- Lid of a round suction shroud with water jets turning inside; the rest of the blasting head is built up on it.
- Datum: rotor axis on the top face; x sideways, y rearward.
- Skirt, same alloy family: 416 mm inside.
- Swivel housing: 64.5 mm bore, M6 screws at (±36.1, −36.1) and (±46.2, 21.6).
- M6 screws from below: into arms at x ±115.5, y −105, −53, −2, 50 and 94; into uprights at x ±21, y 48 and 104.5.
- Hose spigots, M36 × 1.5: (±184, −13) and (0, 169).
- Eight brush guides with 11 mm spigots on radius 194, the first 22.5° from y; each has M3 screws 14 mm either side.
- Castor brackets, 34° either side of the front: M4 screws at radius 171, and at 201, 7 mm either side.
- The jets lift the swivel housing with 480 N.
- A spring pushes the rear upright backward, 42 mm above the lid: 1.8 kN on a flat wall, 2.5 kN at the stop of the head's tilt. The upright's foot is 68 mm wide.
- Constant spray and grit. 60 a year.

The lid is a flat disc with many holes, welded to a skirt. Laser-cut 5052-H32 suits that: it welds well and stands up to water. The disc is 416 mm across and fits inside the skirt.

Thickness is 8 mm. The jets' 480 N enters at the middle and goes out to the arms, 231 mm apart. Taking a strip 200 mm wide, less the 64.5 mm hole: 480 × 231 / 4 = 27,700 N mm over 135.5 × 8² / 6 gives 19 MPa. The spring asks for more: 2,500 × 42 = 105,000 N mm at the rear upright's foot. The lid runs on in front of the foot and behind it, so each side takes about half. In a strip only as wide as the foot, less its two 6.6 mm holes, 52,500 over 54.8 × 8² / 6 gives 90 MPa; 5052-H32 yields at 160 or more. So 8 mm holds, but 6 mm would reach 160 on the same sum. The M36 × 1.5 spigots need the thickness too, for about three turns of thread.

Screws that come from above (M6, M4, M3) get threads in the plate. Those that go up into the arms and uprights get 6.6 mm clearance holes. The guides' holes are 11.3 mm, so the M3 screws don't fight the spigots. The castor brackets' outer M4 threads come nearest the edge and leave about 5 mm of metal there; the side hose ports leave 5.5. The M4 and M3 core holes, 3.3 and 2.5 mm, are too small to laser cleanly through 8 mm plate, so the laser only marks them and they are drilled in a jig. All threads are cut there after the laser.

The model, in build123d:

```python
"""Shroud top."""

from math import cos, radians, sin
from build123d import *

CLEAR = {3: 3.4, 4: 4.5, 5: 5.5, 6: 6.6, 8: 9, 10: 11}  # ISO 273 medium
HEAD_Y = 112
SHROUD_R = 212
TOP_T = 8
SKIRT_T = 4
ARM_X = 105.5
ARM_T = 20
ARM_SCREWS = (7, 59, 110, 162, 206)
BRACKET_ANGLE = 34
BRACKET_HOLES = [(0, -41), (-7, -11), (7, -11)]
GUIDES = 8
GUIDE_R = 194
GUIDE_PITCH = 28
GUIDE_SPIGOT = 11
HOLDER_BORE = 64.5
HOLDER_HOLES = [(s * 51 * sin(radians(a)), -51 * cos(radians(a))) for s in (-1, 1) for a in (45, 115)]
PLATE_Y = 155
PLATE_T = 10
FOOT_SCREW_X = 21
POST_Y = 209
POST_T = 15
SPIGOT_THREAD = 36
SIDE_PORT = (184, 99)
REAR_PORT = (0, 281)
X, Y, Z = Vector(1, 0, 0), Vector(0, 1, 0), Vector(0, 0, 1)
DOWN = (Align.CENTER, Align.CENTER, Align.MAX)
CUT = Mode.SUBTRACT


def at(point, out=Z, x=None):
    """The place whose z points out of the face at point."""
    return Plane(origin=point, x_dir=x or (Y if abs(Vector(out).X) > 0.99 else X - Vector(out) * Vector(out).X), z_dir=out).location


def drilled(points, out, d, depth):
    with Locations(*[at(p, out) for p in points]):
        Cylinder(d / 2, depth, align=DOWN, mode=CUT)


GUIDE_AT = [Rot(0, 0, 360 / GUIDES * (k + 0.5)) * Pos(0, GUIDE_R, 0) for k in range(GUIDES)]
BRACKET_AT = [Rot(0, 0, 180 + s * BRACKET_ANGLE) * Pos(0, SHROUD_R, 0) for s in (-1, 1)]
GUIDE_SCREWS = [g * Pos(s * GUIDE_PITCH / 2, 0, 0) for g in GUIDE_AT for s in (-1, 1)]
BRACKET_SCREWS = [b * Pos(*p, 0) for b in BRACKET_AT for p in BRACKET_HOLES]
ARM_HOLES = [(s * (ARM_X + ARM_T / 2), y - HEAD_Y) for s in (-1, 1) for y in ARM_SCREWS]
UPRIGHT_HOLES = [(s * FOOT_SCREW_X, y - HEAD_Y) for y in (PLATE_Y + PLATE_T / 2, POST_Y + POST_T / 2) for s in (-1, 1)]
PORTS = [(x, y - HEAD_Y) for x, y in ((-SIDE_PORT[0], SIDE_PORT[1]), SIDE_PORT, REAR_PORT)]

with BuildPart() as top:
    Cylinder(SHROUD_R - SKIRT_T, TOP_T, align=DOWN)
    drilled([(0, 0, 0)], Z, HOLDER_BORE, TOP_T)
    drilled([(*p, 0) for p in PORTS], Z, SPIGOT_THREAD, TOP_T)
    drilled([(*p, 0) for p in HOLDER_HOLES], Z, 6, TOP_T)
    drilled([(*p, 0) for p in ARM_HOLES + UPRIGHT_HOLES], Z, CLEAR[6], TOP_T)
    drilled([g.position for g in GUIDE_AT], Z, GUIDE_SPIGOT + 0.3, TOP_T)
    drilled([g.position for g in GUIDE_SCREWS], Z, 3, TOP_T)
    drilled([b.position for b in BRACKET_SCREWS], Z, 4, TOP_T)

result = top.part
```
